- Throws the handle of a server drive carrier open when its latch lets go.
- Datum: the handle's vertical pivot axis, handle shut; x rearward, y along the shut handle, z up from the handle's mid-height; mm.
- Room: around a fixed 4 mm post on the axis, from z -3.4 to the post's top at z -0.65, just under the handle.
- Fixed support: a flat wall facing forward at x 7.08, reachable between y 5 and 9.
- On the handle: a recess whose rear-facing wall is at x -2.7, from y 5 to 8.4, open below.
- The handle swings 60°, its free end moving forward. The spring still pushes at the end of that swing.
- Torque with the handle shut: 10 N·mm or more.
- Dry indoor air; 300,000 a year.

A torsion coil suits the room: it sits on the post and fits in the 2.75 mm of height. It is bent from 0.5 mm stainless spring wire and stress relieved.

The coil has a mean diameter of 4.9 mm, so its bore is 4.4 mm with the handle shut, when it is wound tightest, and it stays free of the post. About 3.4 turns at 0.55 mm pitch take 2.4 mm of height with the wire.

One straight leg leaves at 60 degrees and rests its tip on the fixed wall near y 7. The other runs 7.2 mm along the handle into its recess.

Shut, the spring is wound up by 75 degrees; after the 60 degree swing 15 degrees remain, so it still pushes. With E = 190 GPa and the legs counted as 0.4 turn, the torque is 190,000 x 0.5^4 / (10.8 x 4.9 x 3.8) x 75/360 = 12 N·mm. Bending stress is then about 1,000 MPa, which hard-drawn wire this thin can carry.

The model, in CadQuery:

```python
"""Lever spring, drawn as it sits with the handle shut, wound up by 75 degrees from its free shape.

The origin is on the pivot axis, level with the middle of the lower leg's wire: 3.1 mm below the handle's mid-height.
"""

from math import cos, radians, sin
import cadquery as cq

PIVOT_X = -7.2
SHEET = 0.12
WIRE = 0.5
WIND_R = 2.45
WIND_PITCH = 0.55
WINDS = 3
LEG_ANGLE = 60
LEVER_LEG = 7.2
WIND_ANGLE = WINDS * 360 + 90 + LEG_ANGLE
WIND_START = cq.Vector(WIND_R * sin(radians(LEG_ANGLE)), -WIND_R * cos(radians(LEG_ANGLE)), 0)
LEG_WAY = cq.Vector(cos(radians(LEG_ANGLE)), sin(radians(LEG_ANGLE)), 0)
FRAME_LEG = (-SHEET - PIVOT_X - WIRE / 2 * LEG_WAY.y - WIND_START.x) / LEG_WAY.x
LEG_TIPS = (WIND_START + LEG_WAY * FRAME_LEG, cq.Vector(-WIND_R, LEVER_LEG, WIND_PITCH * WIND_ANGLE / 360))

winds = cq.Wire.makeHelix(WIND_PITCH, LEG_TIPS[1].z, WIND_R, lefthand=True).rotate(
    cq.Vector(0, 0, 0), cq.Vector(0, 0, 1), LEG_ANGLE - 90
)
path = cq.Wire.assembleEdges(
    [
        cq.Edge.makeLine(LEG_TIPS[0], WIND_START),
        *winds.Edges(),
        cq.Edge.makeLine(cq.Vector(-WIND_R, 0, LEG_TIPS[1].z), LEG_TIPS[1]),
    ]
)

result = (
    cq.Workplane(cq.Plane(origin=LEG_TIPS[0], normal=LEG_WAY))
    .circle(WIRE / 2)
    .sweep(path, transition="transformed")
)
```
